Filtered water in a pool robot has to get from the filter well to the pump, over the top of the sealed motor box. We need the cover that leads it there. Datum: floor z 0, front-wheel axis y 0, y rearward, x from the centre, mm.

The well's rear wall is at y 106.4, with outlet slots within x ±48, z 92 to 137. The motor box's flat top is at z 88, and a ledge closes the gap between the two. On the box stands the pump motor's round-topped housing, 59 wide, its axis rising rearward at 20° through y 274, z 142. The pump's inlet plate is square to that axis, 52 before that point, and reaches ±52 in x and 43 above the axis. Along its foot a lip, its top 38.9 below the axis, runs 13.5 forward to the box's rear wall at y 225.4 and closes the gap there. Blind screw holes for 2.9 mm screws are at (±61, 213) in the box's top.

The flow is 15 m³/h. If the filter clogs, suction may reach 8 kPa. Chlorinated water; 20,000 a year.

A hood open at the bottom does the job, with the motor box as its floor. It blends from an upright front end to a sloping rear one, so it follows the motor's housing. Inside, at the pump end, it leaves 11 mm above that housing and 20 on each side for the water.

It stops 0.2 short of the inlet plate and at least 0.2 short of the well. Those joints have no seal, so a little unfiltered water leaks in from inside the body. I accept that for a simple part, and a flow test has to show how much it is.

ABS, 2.5 thick at the sides and 2.2 in the sloping roof, is enough. With 8 kPa on a roof 99 wide, taken as a flat plate held at its edges, the stress is 0.008 x (99/2.2)² / 2 = 8 MPa. The upper corners have a 24 mm radius, which stiffens it further.

Suction presses the hood onto the box, so two screws through ears at the rear hold it. It draws straight off its core from below.

The part in build123d (millimetres):

```python
"""Pump cover. Leads the filtered water from the well's slots to the pump's inlet plate."""

from math import atan2, cos, radians, sin, tan
from build123d import *

CUT = Mode.SUBTRACT
wall = 2.5
draft = 0.6
outlet_y = 274
outlet_z = 142
pump_tilt = 20
plenum_rear = 102.5
box_plan = [(131.5, 111.5, 6), (131.5, 160, 8), (101, 172, 12), (101, 226, 8)]
box_top = 88
hood_screw = (61, 213)
ring_start = -52
hood_x = 52


def block(x0, x1, y0, y1, z0, z1):
    return Solid.make_box(abs(x1 - x0), abs(y1 - y0), abs(z1 - z0), Plane((min(x0, x1), min(y0, y1), min(z0, z1))))


def cone(at, way, length, d0, d1=None):
    """A boss, peg or hole from at along way, d0 across at its start and d1 at its end."""
    plane = Plane(at, z_dir=way)
    return Solid.make_cylinder(d0 / 2, length, plane) if d1 in (None, d0) else Solid.make_cone(d0 / 2, d1 / 2, length, plane)


def outline(points, radius=0, inset=0, z=0):
    """A closed counter-clockwise outline at height z with round corners, moved in by inset."""
    corners, edges, count = [Vector(*p[:2], z) for p in points], [], len(points)
    ends = []
    for k, p in enumerate(corners):
        a, b = (p - corners[k - 1]).normalized(), (corners[(k + 1) % count] - p).normalized()
        turn = atan2(a.cross(b).Z, a.dot(b))
        inward, side = Vector(-a.Y - b.Y, a.X + b.X).normalized(), 1 if turn > 0 else -1
        r = points[k][2] if len(points[k]) > 2 else radius
        p, r = p + inward * (inset / cos(turn / 2)), r and max(r - side * inset, 0.3)
        back = r * tan(abs(turn) / 2)
        ends.append((p - a * back, p + inward * side * r * (1 / cos(turn / 2) - 1), p + b * back, r))
    for k, (start, middle, end, r) in enumerate(ends):
        if r:
            edges.append(Edge.make_three_point_arc(start, middle, end))
        edges.append(Edge.make_line(end, ends[(k + 1) % count][0]))
    return Wire(edges)


def drafted(points, z0, z1, angle=draft, radius=0, inset=0, plane=Plane.XY):
    """The outline raised from z0 to z1; it narrows toward z1 by angle a side."""
    low = outline(points, radius, inset, z0)
    if not angle:
        return plane * Solid.extrude(Face(low), (0, 0, z1 - z0))
    return plane * Solid.make_loft([low, outline(points, radius, inset + abs(z1 - z0) * tan(radians(angle)), z1)], ruled=True)


def oblong(x0, x1, y0, y1):
    x0, x1, y0, y1 = *sorted((x0, x1)), *sorted((y0, y1))
    return [(x0, y0), (x1, y0), (x1, y1), (x0, y1)]


def polar(r, angle):
    return r * cos(radians(angle)), r * sin(radians(angle))


def mirrored(*shapes):
    return [*shapes, *(s.mirror(Plane.YZ) for s in shapes)]


UP = (0, 0, 1)
pump_plane = Plane((0, outlet_y, outlet_z), x_dir=(1, 0, 0), z_dir=(0, *polar(1, pump_tilt)))  # z runs with the jet, y down


def hood_section(top, low, inset=0):
    return [(-hood_x + inset, -top + inset, 24 - inset), (hood_x - inset, -top + inset, 24 - inset), (hood_x + 1.5 - inset, low, 0), (-hood_x - 1.5 + inset, low, 0)]


ring_low = 41


def hood_body(inset=0):
    y = plenum_rear + 4.1 - inset
    front = Plane((0, y, 97), x_dir=(1, 0, 0), z_dir=(0, 1, 0)) * outline(hood_section(43 - 0.4 * inset / wall, 60, inset))
    return Solid.make_loft([front, pump_plane * outline(hood_section(43, 60, inset), z=ring_start - 0.2 + inset)], ruled=True)


def hood_floor():
    """All that lies under the pump cover: its sides stand on the motor box, and reach down behind it to the inlet plate's lip."""
    rear = box_plan[-1][1] - 0.4
    return block(-80, 80, 90, rear, 0, box_top).fuse(pump_plane * block(-80, 80, ring_low - 2.25, 90, -80, -30))


x, y = hood_screw
with BuildPart() as hood:
    add(hood_body())
    add(mirrored(drafted(oblong(hood_x - 2, x + 5, y - 6, y + 6), box_top, box_top + wall, 1, 3)))
    add([hood_body(wall), hood_floor(), *mirrored(cone((x, y, box_top), UP, 4, 3.2))], mode=CUT)

result = hood.part
```
